Behind the waste bottle of a tabletop spin coater, an upright wall separates the bottle's recess from the electrics. It has a service opening 84 wide and 128 high, with corners of 7. We need a cover for it that keeps splashed photoresist, acetone and PGMEA out.

Datum: centre of the opening, on the wall's front face. The wall has M4 threaded inserts at x ±49, y ±71. The bottle is 78 across, stands in front of the middle of the opening, and comes within 6 of the wall. The cover goes on from the front and is taken off now and then to empty a liquid trap. It carries no load beyond a push of the hand. 150 a year.

The cover must resist solvent, fit behind the bottle and close the opening. Polypropylene sheet resists these liquids, and a router cuts outline and holes without a special tool.

- Thickness is 4. The bottle comes within 6 of the wall, so 2 remain free.
- The outline is 112 × 156, which laps the wall by 14 on every side of the opening. A splash has to creep 14 behind the sheet to get through.
- Four holes of 4.5 at ±49, ±71 take M4 screws. They lie in the middle of the lap, 7 from the edge, and to the side of the bottle, so the heads don't touch it.
- The corners have a radius of 7, like those of the opening.

There is no gasket: the cover faces splashes, not standing liquid.

CAD program (FreeCAD, mm):

```python
"""Hatch."""

import FreeCAD as App
import Part
from FreeCAD import Vector

CLEAR = {3: 3.4, 4: 4.5, 5: 5.5}


def corners(x, y, z=0):
    return [Vector(i * x, j * y, z) for j in (-1, 1) for i in (-1, 1)]


HATCH_W = 112
HATCH_H = 156
HATCH_T = 4
HATCH_R = 7
HATCH_LAP = 14
HATCH_SCREWS = corners((HATCH_W - HATCH_LAP) / 2, (HATCH_H - HATCH_LAP) / 2)


def drill(shape, places, d, depth):
    return shape.cut([Part.makeCylinder(d / 2, depth, p) for p in places])


p = Part.makeBox(HATCH_W, HATCH_H, HATCH_T, Vector(-HATCH_W / 2, -HATCH_H / 2, 0))
p = p.makeFillet(HATCH_R, [e for e in p.Edges if e.BoundBox.ZLength > HATCH_T / 2])
p = drill(p, HATCH_SCREWS, CLEAR[4], HATCH_T)

result = p
Part.show(result)
```
